Design the carrier for the magnet track of a flat linear motor. Datum: middle of the bed floor it lies on.
- The bed is 54 wide and 8 deep, with 244 between the stops at its ends.
- It carries 27 magnets, 7.5 × 50 × 3, at 9 mm pitch along the bed, with north and south up in turn. They are bonded, with their tops 7.5 above the bed floor, and a 0.3 mm cover lies on them.
- It closes the magnetic circuit under the magnets.
- M4 screws come up through the bed at x = 0, ±50 and ±100 on the centreline, and reach 4 above its floor.
- The moving core covers 115 mm of track, pulls up with 1,050 N and pushes along it with 380 N.
- The running gap above the cover is 0.6.
- Indoor air, some grease. 500 a year.

The plate has to carry flux, so it is mild steel S235, nickel plated against rust. Magnets 3 thick with tops at 7.5 leave 4.5 of steel beneath. Half a magnet's flux, about 1 T over 3.75 mm, then gives some 0.8 T in the plate, well short of saturation.

Neighbouring magnets attract each other while the glue is wet. I start from plate 5.2 thick and mill 27 grooves, 0.7 deep and 7.7 wide. The 1.3 mm fences between them hold the pitch and also take thrust. The blank, 243 × 53.2, is laser cut, then tapped and ground before the grooves are milled.

Five M4 threads take the screws from below, so no head interrupts the magnets. The screws stop 0.5 short of them. Under the pull the plate's edges lift about 0.007 mm as cantilevers from the centreline, which is small against the 0.6 gap.

The model, in build123d:

```python
"""Lower magnet plate."""

from dataclasses import dataclass
from math import cos, radians, sin
from build123d import *

BALL = 4  # graded in steps of 1 um, which sets the preload of each row
BALL_PLAY = 0.5  # in the return passages
FOOT_GAP = 1  # between a foot and each wall of its channel
TURN_R = 4  # of the ball path in a return cap
PASSAGE = BALL + BALL_PLAY
CAP_L = 8
TOE_T = 2.5
KEEPER_T = 2.5
KEEPER_SCREW_INSET = 8
NOTCH_PITCH = 30
NOTCH_XS = (-NOTCH_PITCH, 0, NOTCH_PITCH)
TRACK_PLAY = 0.4
STOP_PLAY = 0.2
BACK_T, FENCE_H, MAGNET_PLAY = 4.5, 0.7, 0.2  # back iron, and the fences that space the magnets
MAGNET_W = 7.5
POLE_PITCH = 9
TRACK_SCREW_XS = (-100, -50, 0, 50, 100)
TOOTH_PITCH = 12
LAMINATION_T = 0.5
LINER_COLLAR = 2
SENSOR_D = 2
POT_END = 1
END_TOOTH_W, END_TOOTH_GAP, CORE_X = 2.6, 1, -7.5
POCKET_SIDE = 6
BAY_L = 14
BOARD_L = 14
MOTOR_LEAD_X = 14
PANEL_NOTCH_X = -NOTCH_PITCH / 2
TAB_HOLE = 14.2
BLOCK_T = 13
BUTTON_PROUD = 6


@dataclass(frozen=True)
class Slide:
    """The sizes in which the two axes differ. A carriage's heights count from the top of the ribs."""

    length: float
    width: float
    height: float
    rib: float
    bed: float
    channel_depth: float
    ball_drop: float
    stop_l: float  # what a stop takes of the bed
    bumper_reach: float  # from the base's end to the bumpers' faces
    carriage_l: float
    top: float
    flange_w: float
    flange_t: float
    flange_r: float
    neck_r: float
    shoulder_h: float
    slope: float
    recess_w: float
    recess_depth: float
    end_holes: tuple  # thread, distance from the foot's middle, height
    port: int  # which of them takes the grease
    pocket_l: float
    teeth: int
    stack: float
    bar_xs: tuple
    bar_holes: float
    motor_grip: float  # steel under the motor screws' heads
    magnets: int
    track_grip: float
    switch_x: float
    scale_x: float
    at: float  # where the carriage stands

    inner = property(lambda s: s.bed / 2 + s.rib)
    outer = property(lambda s: s.width / 2 - s.rib)
    channel = property(lambda s: s.outer - s.inner)
    foot_y = property(lambda s: (s.outer + s.inner) / 2)
    flank = property(lambda s: s.outer - FOOT_GAP)
    keeper_z = property(lambda s: -s.ball_drop - PASSAGE / 2)
    sole = property(lambda s: s.keeper_z - KEEPER_T)
    race_l = property(lambda s: s.carriage_l - 2 * (TOE_T + CAP_L))
    turn_y = property(lambda s: s.channel / 2 - FOOT_GAP / 2 - TURN_R)
    keeper_w = property(lambda s: 2 * (s.turn_y - TURN_R) + PASSAGE)
    keeper_xs = property(lambda s: [k * (s.race_l / 2 - KEEPER_SCREW_INSET) for k in (-1, 0, 1)])
    neck_z = property(lambda s: s.top - s.flange_t - s.neck_r)
    neck_y = property(lambda s: s.flank + (s.neck_r - (s.neck_z - s.shoulder_h) * cos(radians(s.slope))) / sin(radians(s.slope)))
    core_l = property(lambda s: s.teeth * TOOTH_PITCH + 2 * (END_TOOTH_GAP + END_TOOTH_W))
    tooth_xs = property(lambda s: [(k - (s.teeth - 1) / 2) * TOOTH_PITCH for k in range(s.teeth)])
    sheets = property(lambda s: round(s.stack / LAMINATION_T))
    pocket_w = property(lambda s: s.stack + 2 * POCKET_SIDE)
    board_x = property(lambda s: (s.pocket_l - BOARD_L - 1) / 2)
    rebate_run = property(lambda s: MOTOR_LEAD_X - CORE_X - s.tooth_xs[0])  # the cores lie in a rebate of the resin, from the first coil to the neck
    sensor_y = property(lambda s: -s.stack / 2 - LINER_COLLAR - SENSOR_D / 2)
    sensor_lead_x = property(lambda s: (CORE_X + s.core_l / 2 + POT_END + s.pocket_l / 2 - BAY_L) / 2)
    grease_ways = property(lambda s: [(k * (s.race_l + CAP_L) / 2, j * (s.foot_y + s.end_holes[s.port][1])) for k in (-1, 1) for j in (-1, 1)])
    motor_holes = property(lambda s: [(x, k * s.bar_holes / 2) for x in s.bar_xs for k in (-1, 1)])
    notch_holes = property(lambda s: [(x, k * (s.width / 2 - TAB_HOLE)) for k in (-1, 1) for x in NOTCH_XS])
    panel_hole = property(lambda s: (PANEL_NOTCH_X, s.width / 2 - TAB_HOLE))
    track_l = property(lambda s: s.length - 2 * s.stop_l - 1)
    track_w = property(lambda s: s.bed - 2 * TRACK_PLAY)
    stop_w = property(lambda s: s.bed - 2 * STOP_PLAY)
    stroke = property(lambda s: s.length - 2 * s.bumper_reach - s.carriage_l + 2 * s.recess_depth)


LOWER = Slide(
    length=270,
    width=170, height=26, rib=10, bed=54, channel_depth=11, ball_drop=5.5,
    stop_l=BLOCK_T, bumper_reach=BLOCK_T + BUTTON_PROUD,
    carriage_l=154, top=28, flange_w=122, flange_t=6, flange_r=4, neck_r=4, shoulder_h=5, slope=19,
    recess_w=64, recess_depth=3.5, end_holes=((2.5, -13, 2), (4, 0, 3.5), (2.5, 13, 2)),
    port=1, pocket_l=134, teeth=9, stack=50, bar_xs=tuple(CORE_X + 3 * k * TOOTH_PITCH for k in (-1, 0, 1)), bar_holes=40, motor_grip=2.8,
    magnets=27, track_grip=12, switch_x=35, scale_x=37.5,
    at=-11.5,
)
UP = (Align.CENTER, Align.CENTER, Align.MIN)
s = LOWER

with BuildPart() as plate:
    Box(s.track_l, s.track_w, BACK_T + FENCE_H, align=UP)
    with BuildSketch(Plane.XY.offset(BACK_T)):
        with GridLocations(POLE_PITCH, 0, s.magnets, 1):
            Rectangle(MAGNET_W + MAGNET_PLAY, s.track_w)
    extrude(amount=FENCE_H, mode=Mode.SUBTRACT)
    with Locations([(x, 0) for x in TRACK_SCREW_XS]):
        Hole(4 / 2, BACK_T + FENCE_H)

result = plate.part
```
